The 2.4 GHz circuits on a drone's main board need a metal cover against interference.

Work from the board's top face and the centre of the circuit. The components fill 11 x 10 mm and stand up to 1.2 mm high. A plastic floor lies 1.7 mm above the board. Four solder pads are centred 5.9 mm to either side and 3.5 mm fore and aft. Between the pads, tracks run out under the cover's edge, and bare metal must not rest on them.

The cover is placed with the other components and goes through the reflow oven with them, so hot air has to reach the joints inside. It carries no load but must survive the drone's vibration. 500,000 a year.

Between 1.2 mm components and a floor at 1.7 mm there is room for only a thin lid. The can is 1.5 mm high in 0.2 mm sheet, which leaves 0.1 mm over the tallest component and 0.2 mm under the floor.

Nickel silver solders without plating. At this volume the can is pierced and blanked in a compound die, and its four sides are then folded. The corners are left open by 0.7 mm so that the sides fold without meeting.

The sides stop 0.25 mm above the board and clear the tracks. Only six feet, each 1.6 mm long, reach down to pads.

Four 1.2 mm holes in the lid let the oven's air in. These holes and the open corners are tiny beside the 125 mm wavelength at 2.4 GHz, so they leak little. The outline is 12 x 11 mm, which puts the feet of the two shorter sides on the pads.

The gap under the sides leaks more. With feet on the shorter sides alone, it would run 14 mm from foot to foot round each of the two longer sides. That is a ninth of the wavelength, where the usual limit is a twentieth, 6.25 mm, and the can would shield poorly: 20 log (125 / (2 x 14)) is only 13 dB. So each longer side has a foot at its middle too. The longest gap is then 6.2 mm, and the same sum gives 20 dB.

These two feet need pads beyond the four given. The board's designer is asked for two more, 2 x 0.6 mm and joined to ground, centred 5.4 mm fore and aft, with the tracks led round them.

The model, in build123d:

```python
"""Shield can. A lid with four folded sides, open side up: the lid's outer face is on z = 0 and the board's top face at z = 1.5. Six feet hold its cut edges clear of the tracks that pass under them."""

from build123d import *

FRONT_LEFT, FRONT_RIGHT, REAR_RIGHT, REAR_LEFT = CORNERS = (1, -1), (-1, -1), (-1, 1), (1, 1)
SHIELD = (12, 11)
SHIELD_HIGH = 1.5
SHIELD_T = 0.2
SHIELD_VENT = 1.2
LOW = (Align.CENTER, Align.CENTER, Align.MIN)


def outline(points, plane=Plane.XY, radius=0):
    """A polygon on a plane; a third number rounds that corner, radius rounds them all."""
    anticlockwise = sum(a[0] * b[1] - a[1] * b[0] for a, b in zip(points, [*points[1:], points[0]])) > 0
    with BuildSketch(plane) as sketch:
        with BuildLine():
            Polyline([p[:2] for p in points][::1 if anticlockwise else -1], close=True)
        make_face()
        for p in points:
            if r := (p[2] if len(p) > 2 else radius):
                fillet(sketch.vertices().sort_by_distance((*p[:2], 0))[0], r)
    return sketch.sketch


SHIELD_RELIEF = 0.7
SHIELD_FOOT_Y, SHIELD_FOOT, SHIELD_LIFT = 3.5, 1.6, 0.25
SHIELD_SIDE = SHIELD_HIGH - SHIELD_LIFT
SHIELD_FEET = [(side * (SHIELD[0] - SHIELD_T) / 2, end * SHIELD_FOOT_Y) for side, end in CORNERS]
SHIELD_MIDDLE_FEET = [(0, end * (SHIELD[1] - SHIELD_T) / 2) for end in (1, -1)]  # they halve the gap under the longer sides
SHIELD_VENTS = [(x, y) for x in (-3, 3) for y in (-3, 3)]

with BuildPart() as can:
    for span, other, plane in ((*SHIELD, Plane.XZ), (*SHIELD[::-1], Plane.YZ)):
        half, t = span / 2, SHIELD_T
        channel = [(-half, 0, 2 * t), (half, 0, 2 * t), (half, SHIELD_SIDE, 0), (half - t, SHIELD_SIDE, 0), (half - t, t, t),
                   (t - half, t, t), (t - half, SHIELD_SIDE, 0), (-half, SHIELD_SIDE, 0)]
        extrude(outline(channel, plane), other / 2 - SHIELD_RELIEF, both=True)
    with Locations((0, 0, SHIELD_SIDE)), Locations(SHIELD_FEET):
        Box(SHIELD_T, SHIELD_FOOT, SHIELD_LIFT, align=LOW)
    with Locations((0, 0, SHIELD_SIDE)), Locations(SHIELD_MIDDLE_FEET):
        Box(SHIELD_FOOT, SHIELD_T, SHIELD_LIFT, align=LOW)
    with Locations(SHIELD_VENTS):
        Cylinder(SHIELD_VENT / 2, SHIELD_T, align=LOW, mode=Mode.SUBTRACT)

result = can.part
```
